This is the upper housing of a round floor-cleaning robot. Datum: the robot's axis at floor level, y to the rear, z up.
- Stands on the chassis rim, radius 137.3, z 23. Six screws come up through posts ending at z 60, at (±59, −105), (±126.3, 1) and (±92.5, 78.5).
- In front of y = −0.7 a separate sensor band fills the wall up to z 69.5. The front frame lies round the band from y = −2 forward, up to z 73.3, and covers the wall's ends from z 43 up; above the band its bore has a radius of 138.
- A dust bin, 147.6 × 76.9 mm over its latches, y −7.1 to 69.8, lifts out upward. Duct flanges with foam gaskets press on it in front (the riser's, 78 wide, top z 58) and behind (the fan duct's, 98 wide, top z 61.5), and must not tip away.
- Carries a top cover of radius 124.5 and a 23 mm button at (0, −95.5). The cover's front part is a fixed panel, screwed on from below at (±92, −60), (±55.5, −70) and (±30, −108), with bosses that end at z 70. The rest is the lid, which an 8 × 3 mm magnet in the deck at (0, 112) holds shut.
- The button's circuit board is screwed on under the deck at (±17.5, −95.5), with its top at z 66.4.
- The lid's 3.2 mm hinge pins lie at y −66, z 73.8. It opens 95 degrees and may be pushed with 7 N, 190 mm from the hinge.
- Fan air leaves behind, 35 degrees left of the tail, from a 250 mm² outlet.
- Spilt water must stay off the electronics below.
- 150,000 a year.

One ABS injection moulding combines deck, rear wall and bin well, so there are no joints for water to enter between them. Deck and wall are 2.5 mm thick, with 1.2 mm ribs under the deck.

The well is an open-bottomed sleeve with 1 mm of play to the left and right of the bin, and 0.4 mm in front and behind, over its latches. Two notches let the duct flanges through, and ribs reach behind the flanges' top edges to stop them tipping.

The hinge arms swing in closed troughs, and a 1.2 mm curb surrounds the button's hole. Both keep water that lies on the deck from falling through there. With a plain mouth, the well would still let it into the body, through its notches and open foot. So the well's mouth has a curb too, 1.2 mm high, which clears the lid by 0.3 mm. On a level floor the deck then holds about 36,000 mm² × 1.2 mm = 43 ml before any runs over. But water on the button itself seeps down inside the button's curb, through the 0.5 mm gap round the button, to the boards below, and no curb can stop it. So the cover's designer is asked for a soft film, 29 mm across and 0.2 mm thick, glued by its edge to the cover, over the button. It must be clear, for the button's lamp, and be glued on with the button pressed, so that it is slack enough for the stroke. A step in each trough stops the lid. Pushed with 7 N, it loads each step with at least 7 × 190 / 11.2 / 2 = 59 N, which is to be tested.

Each vent field has 119 holes of 2 mm, or 374 mm², more than the fan's outlet. All holes in a field run parallel, so one slide forms them. A second field on the right airs the body. The wall's front ends lean 3.5 degrees, because the mould halves shut there.

The model, in CadQuery:

```python
"""Top shell."""

import math
import cadquery as cq

SIDES = (1, -1)


def pair(*spots):
    """Each spot and its mirror image on the other side of the robot."""
    return [(side * x, y) for x, y in spots for side in SIDES]


def polar(radius, angle):
    return (radius * math.cos(math.radians(angle)), radius * math.sin(math.radians(angle)))


SKIN = 2.5
THIN = 1.6
DRAFT = 0.6
SHUT_OFF = 3.5  # the lean of faces on which the halves of a mould shut
BLEND = THIN / 2
SMALL, LARGE = (1.7, 2.4, 4.6), (2.3, 3.2, 5.8)
DECK_Z = 74
UNDER = DECK_Z - SKIN
SPLIT_Z = 23
SHELL_R, SHELL_TOP_R, CREST_Z, CREST_R = 138.3, 137.4, 77, 131
SKIRT_Z, SKIRT_END_Y = 69.7, -0.7  # the rear wall's ends lean forward from here, and run in behind the front frame
CASE_SCREWS = pair((59, -105), (126.3, 1), (92.5, 78.5))
TOWER_Z = 60
VENT_BEARINGS, VENT_Z, VENT_W, VENT_H = (35.5, -35.5), 46, 84, 30  # bearings from the tail
VENT_PITCH, VENT_ROW, VENT_D, VENT_SINK = 4.4, 3.6, 2, 0.4
VENT_DRAW = 45  # the holes of the two fields run at right angles, along the slides
TOP_R = 124.5
BUTTON = (0, -95.5)
BUTTON_D = 20.4
LIFT_W = 32
HINGE_Y = -66
HINGE_Z = 73.8
HINGE_X = 29
HINGE_W = 30
TRUNNION_D = 3.2
TRUNNION_L = 3.3
NECK_R, NECK_T, NECK_PLAY, HEEL_W, HEEL_T = 7.7, 3.5, 0.4, 4, 3.2  # gooseneck of the lid's hinge
LID_MAGNET = (0, 112)
LID_MAGNET_Z = 70.6
MAGNET_D = 8
PANEL_SCREWS, PANEL_BOSS_Z = pair((92, -60), (55.5, -70), (30, -108)), 70
KEY_SCREWS, KEY_BOARD_Z, KEY_BOARD_T = pair((17.5, BUTTON[1])), 65.2, 1.2
KEY_TOP_Z = KEY_BOARD_Z + KEY_BOARD_T
BIN_WELL_X, BIN_WELL_Y, BIN_WELL_Z = 74.8, (-7.6, 70.3), 15.5
BIN_X = 73.8
BIN_Y = (-4.8, 67.5)
BIN_TOP_Z = 69.5
BIN_KNEE_Z, BIN_SLOPES = 62, (3.5, 2)  # below the knee, front and rear wall form a wedge that lifts off the gaskets
INLET_Z = (33, 51)
INLET_MID_Z = sum(INLET_Z) / 2
RISER_X = 39
FILTER_X = 45.5
FILTER_Z = (21.5, 58)
FILTER_MID_Z = sum(FILTER_Z) / 2
GASKET_T = 4
GASKET_W = 6
GASKET_SQUEEZE = 1.1
NOTCH_Z = INLET_Z[1] + GASKET_W + 1.5, FILTER_Z[1] + GASKET_W - 1  # the tops of the well's notches for riser and fan duct
DECK_RIBS = (18, 40, 62)  # x of the ribs behind the well
BACKER_T, BACKER_W, BACKER_L, BACKER_LEAD = 1.5, 2.8, 4, (1, 2)  # ribs behind the two flanges: section, length below the notch, lead-in


def outline(*corners):
    """A polygon; a third number rounds that corner."""
    sketch = cq.Sketch().polygon([c[:2] for c in (*corners, corners[0])])
    for c in corners:
        if len(c) > 2 and c[2]:
            sketch = sketch.reset().vertices(cq.selectors.NearestToPointSelector((c[0], c[1], 0))).fillet(c[2])
    return sketch.reset()


def rect(x0, x1, y0, y1, radius=0, grow=0):
    (x0, x1), (y0, y1), r = sorted((x0, x1)), sorted((y0, y1)), radius and radius + grow
    return outline((x0 - grow, y0 - grow, r), (x1 + grow, y0 - grow, r), (x1 + grow, y1 + grow, r), (x0 - grow, y1 + grow, r))


def prism(sketches, start, end, draft=DRAFT):
    """Extrudes along z from start to end, narrowing by the draft."""
    return cq.Workplane(origin=(0, 0, start)).placeSketch(*sketches).extrude(end - start, taper=draft)


def pins(spots, start, end, d):
    """Round bosses or holes that are d across at the end, and wider by the draft at the start."""
    length = abs(end - start)
    cone = cq.Solid.makeCone(d / 2 + lean(length), d / 2, length, cq.Vector(0, 0, 0), cq.Vector(0, 0, math.copysign(1, end - start)))
    return cq.Workplane(origin=(0, 0, start)).pushPoints(spots).eachpoint(lambda spot: cone.moved(spot), useLocalCoordinates=True)


def holes(spots, start, end, d):
    return cq.Workplane(origin=(0, 0, start)).pushPoints(spots).circle(d / 2).extrude(end - start)


def seen_from_side(points, x0, x1):
    """Extrudes a (y, z) polygon from x0 to x1."""
    return cq.Workplane("YZ", origin=(x0, 0, 0)).polyline(points).close().extrude(x1 - x0)


def blended(solid, radius=BLEND):
    """What hangs of a solid below the deck, with a blend round its root."""
    slab = cq.Workplane(origin=(0, 0, UNDER)).box(400, 400, 10, centered=(True, True, False))
    whole = slab.union(solid)
    ceiling = next(face for face in whole.faces("|Z").vals() if abs(face.Center().z - UNDER) < 1e-3)
    root = [edge for wire in ceiling.innerWires() for edge in wire.Edges()]
    return whole.newObject(root).fillet(radius).cut(slab)


def lean(height, angle=DRAFT):
    return height * math.tan(math.radians(angle))


def vent_plane(bearing):
    """Looks out along the holes of a vent field; its origin is on the robot's axis."""
    way = polar(1, 90 - math.copysign(VENT_DRAW, bearing))
    return cq.Plane((0, 0, VENT_Z), (-way[1], way[0], 0), (*way, 0))


def along_wall(bearing, run):
    """Where a spot of the wall, so far round from a field's middle, lies in the field's plane."""
    return SHELL_R * math.sin(run / SHELL_R + math.radians(math.copysign(VENT_DRAW, bearing) - bearing))


def vent_spots(bearing):
    spots = [((k + row % 2 / 2) * VENT_PITCH, row * VENT_ROW) for row in range(-3, 4) for k in range(-9, 9)]
    return [(along_wall(bearing, u), v) for u, v in spots if abs(u) < VENT_W / 2 - 3.5 - 2.5 * (abs(v) > 2.5 * VENT_ROW)]


def vent_field(bearing):
    """The shallow recess round a field of holes."""
    field = rect(*[along_wall(bearing, s * VENT_W / 2) for s in SIDES], -VENT_H / 2, VENT_H / 2, 8)
    wall = cq.Solid.makeCone(SHELL_R - VENT_SINK, SHELL_TOP_R - VENT_SINK, CREST_Z - SPLIT_Z, cq.Vector(0, 0, SPLIT_Z), cq.Vector(0, 0, 1))
    return cq.Workplane(vent_plane(bearing)).workplane(offset=110).placeSketch(field).extrude(130).cut(wall)


def vent_holes(bearing):
    return cq.Workplane(vent_plane(bearing)).workplane(offset=116).pushPoints(vent_spots(bearing)).circle(VENT_D / 2).extrude(25)


def band_opening():
    far, low = 2 * SHELL_R, SPLIT_Z - 1
    return seen_from_side([(-far, low), (SKIRT_END_Y, low), (SKIRT_END_Y - lean(SKIRT_Z - low, SHUT_OFF), SKIRT_Z), (-far, SKIRT_Z)], -far, far)


def well_notches():
    """The ways through the bin well for the riser and the fan duct. Their sides lean, and so do their faces toward the well."""
    low, notches = BIN_WELL_Z - 1, []
    for half, top, y, way in zip((RISER_X + 0.5, FILTER_X + GASKET_W), NOTCH_Z, BIN_WELL_Y, SIDES):
        spread, face, back = lean(top - low, SHUT_OFF), y + way * (lean(DECK_Z - top) + 0.05), y - way * 4
        wires = []
        for z, out in ((low, spread), (top, 0)):
            x, (y0, y1) = half + out, sorted((back, face + way * out))
            wires.append(cq.Wire.makePolygon([cq.Vector(*p, z) for p in ((-x, y0), (x, y0), (x, y1), (-x, y1))], close=True))
        notches.append(cq.Solid.makeLoft(wires, True))
    return cq.Workplane().newObject(notches)


def flange_backers():
    """Ribs of the well that reach behind the top edges of the riser's and the fan duct's flanges, and take the gaskets' thrust."""
    (lead_y, lead_z), ribs = BACKER_LEAD, []
    for face, top, wall, way, spots in zip((INLET_FACE, OUTLET_FACE), NOTCH_Z, BIN_WELL_Y, (-1, 1), (DECK_RIBS[:1], DECK_RIBS[:2])):
        y = face.origin.y - (THIN + face.zDir.z * (top - face.origin.z)) / face.zDir.y
        tip = top - BACKER_L
        room = seen_from_side([(wall, top), (y, top), (y + way * lean(BACKER_L - lead_z), tip + lead_z), (y + way * lead_y, tip), (wall, tip)], -BIN_X, BIN_X)
        for x in [s * x for x in spots for s in SIDES]:
            plan = rect(x - BACKER_T / 2, x + BACKER_T / 2, wall + way, y + way * BACKER_W)
            ribs += prism([plan], UNDER + 0.5, tip).cut(room).solids().vals()
    return cq.Workplane().newObject(ribs)


def hinge_troughs(wall):
    """The closed pockets that the goosenecks swing in, with their wall or without; a step at each outer end stops the heel."""
    r, inner, outer = NECK_R + NECK_T + NECK_PLAY + wall, HINGE_X - HINGE_W / 2 - 0.4 - wall, HINGE_X + HINGE_W / 2 + 0.4 + wall
    step_y = HINGE_Y + HEEL_T - lean(HINGE_W - HEEL_W) + lean(NECK_R + NECK_T) + wall
    front, rear, low = HINGE_Y - r - 1, HINGE_Y + r + 1, HINGE_Z - r - 1
    drum = cq.Workplane("YZ").center(HINGE_Y, DECK_Z).circle(r + DECK_Z - HINGE_Z).extrude(2 * HINGE_X)
    return (
        prism([rect(inner, outer, front, step_y)], DECK_Z, low)
        .union(prism([rect(inner, outer - HEEL_W, front, rear)], DECK_Z, low))
        .intersect(drum)
        .mirror("YZ", union=True)
    )


def plain_shell():
    """The top shell before its vents."""
    toe = TOP_R + 2
    # Deck, raised rim and wall; in front the wall stops above the band
    profile = outline((0, DECK_Z), (toe, DECK_Z, 4), (CREST_R, CREST_Z, 3), (SHELL_TOP_R, CREST_Z, 5), (SHELL_R, SPLIT_Z), (SHELL_R - SKIN, SPLIT_Z),
                      (SHELL_TOP_R - SKIN, CREST_Z - SKIN, 2.5), (CREST_R + 0.7, CREST_Z - SKIN, 0.8), (toe + 0.7, UNDER, 4), (0, UNDER))
    shell = cq.Workplane("XZ").placeSketch(profile).revolve(360, (0, 0, 0), (0, 1, 0)).rotate((0, 0, 0), (0, 0, 1), -90)
    shell = shell.cut(band_opening())

    # Bin well, notched for the riser and the fan duct
    well = prism([rect(-BIN_WELL_X, BIN_WELL_X, *BIN_WELL_Y, 6, 2.3)], UNDER + 1, BIN_WELL_Z)
    shell = (
        shell.union(blended(well, SKIN / 2))
        .cut(prism([rect(-BIN_WELL_X, BIN_WELL_X, *BIN_WELL_Y, 6)], DECK_Z, BIN_WELL_Z))
        .cut(well_notches())
        .union(flange_backers())
    )

    # Bosses for the chassis, the button board and the panel
    grip = TOWER_Z + 8  # pilot holes are straight where the thread cuts, and have draft beyond
    shell = (
        shell.union(pins(CASE_SCREWS, DECK_Z - 0.3, TOWER_Z, LARGE[2]))
        .cut(holes(CASE_SCREWS, TOWER_Z, grip, LARGE[0]))
        .cut(pins(CASE_SCREWS, grip, UNDER, LARGE[0] - 2 * lean(UNDER - grip)))
        .union(pins(KEY_SCREWS, UNDER + 1, KEY_TOP_Z, SMALL[2]))
        .cut(holes(KEY_SCREWS, KEY_TOP_Z, UNDER + 0.75, SMALL[0]))
        .union(pins(PANEL_SCREWS, UNDER + 1, PANEL_BOSS_Z - THIN, SMALL[2] + 3.6))
        .cut(pins(PANEL_SCREWS, DECK_Z, PANEL_BOSS_Z, SMALL[2] + 0.4))
        .cut(holes(PANEL_SCREWS, PANEL_BOSS_Z, PANEL_BOSS_Z - THIN, SMALL[1]))
    )

    # Curbs keep water that lies on the deck out of the bin well and the button's hole; the well's stands just back from its mouth
    curb = prism([rect(-BIN_WELL_X, BIN_WELL_X, *BIN_WELL_Y, 6, 2)], DECK_Z, DECK_Z + 1.2, 0).cut(
        prism([rect(-BIN_WELL_X, BIN_WELL_X, *BIN_WELL_Y, 6, 0.4)], DECK_Z, DECK_Z + 1.2, 0)
    )
    button_curb = cq.Workplane(origin=(*BUTTON, DECK_Z)).circle(BUTTON_D / 2 + 3.2).extrude(1.2)
    shell = shell.union(curb).union(button_curb).cut(holes([BUTTON], UNDER, DECK_Z + 1.2, BUTTON_D + 3.6))
    shell = shell.union(blended(hinge_troughs(THIN)))

    # Saddles of the lid's trunnions
    seat = HINGE_W / 2 + TRUNNION_L + 0.3
    saddles = [rect(s * HINGE_X - seat - 1.5, s * HINGE_X + seat + 1.5, HINGE_Y - 3.6, HINGE_Y + 3.6) for s in SIDES]
    shell = shell.union(prism(saddles, UNDER + 1, HINGE_Z - 3.6, 0))
    width, rise = TRUNNION_D + 0.3, DECK_Z + 2 - HINGE_Z
    for s in SIDES:
        shell = shell.cut(
            cq.Workplane("YZ", origin=(s * HINGE_X - seat, 0, 0))
            .center(HINGE_Y, HINGE_Z + rise / 2)
            .slot2D(rise + width, width, 90)
            .extrude(2 * seat)
        )
    shell = shell.cut(hinge_troughs(0))

    # Ribs under the deck
    ribs = [rect(x - 0.6, x + 0.6, BIN_WELL_Y[1] + 1, math.sqrt(TOP_R ** 2 - x ** 2)) for rib in DECK_RIBS for x in (rib, -rib)]
    ribs += [rect(-x, x, y - 0.6, y + 0.6) for x, y in ((84, 92), (54, 112), (74, -22), (74, -36), (74, HINGE_Y + 17))]
    ribs += [rect(s * (HINGE_X + seat + 1.2), s * 96, -80.6, -79.4) for s in SIDES]
    for x, y in pair((HINGE_X - seat - 1.2, HINGE_Y - 3), (HINGE_X + seat + 1.2, -80.6), (62, -80)):
        ribs.append(rect(x - 0.6, x + 0.6, y, BIN_WELL_Y[0] - 1))
    shell = shell.union(prism(ribs, UNDER + 0.5, UNDER - 4))

    # Seat of the lid's magnet
    shell = shell.union(pins([LID_MAGNET], UNDER + 1, LID_MAGNET_Z - THIN, MAGNET_D + 3.3))
    shell = shell.cut(holes([LID_MAGNET], DECK_Z, LID_MAGNET_Z, MAGNET_D + 0.2))

    # Finger hollow under the lid's raised edge
    return shell.cut(cq.Workplane(origin=(0, TOP_R - 2, DECK_Z + 0.5)).slot2D(2 * LIFT_W / 3 + 5, 5).extrude(-1.1, taper=30))


def make_top_shell():
    shell = plain_shell()
    for bearing in VENT_BEARINGS:
        shell = shell.cut(vent_field(bearing)).cut(vent_holes(bearing))
    return shell


def bin_walls(z):
    """Where the bin's front and rear wall stand at a height."""
    above, below = BIN_TOP_Z - max(z, BIN_KNEE_Z), max(BIN_KNEE_Z - z, 0)
    return [y + way * (lean(above) + lean(below, slope)) for y, way, slope in zip(BIN_Y, SIDES, BIN_SLOPES)]


def flange_face(y, z, angle, gap):
    """The plane of a flange that stands a gap away from the bin's wall."""
    normal = cq.Vector(0, *polar(1, angle))
    return cq.Plane(cq.Vector(0, y, z) - normal * gap, (1, 0, 0), normal)


HOLDER_FLANGE = 1.2
INLET_FACE = flange_face(bin_walls(INLET_MID_Z)[0], INLET_MID_Z, BIN_SLOPES[0], GASKET_T - GASKET_SQUEEZE)
OUTLET_FACE = flange_face(bin_walls(FILTER_MID_Z)[1], FILTER_MID_Z, 180 - BIN_SLOPES[1], GASKET_T - GASKET_SQUEEZE + HOLDER_FLANGE)

result = make_top_shell()
```
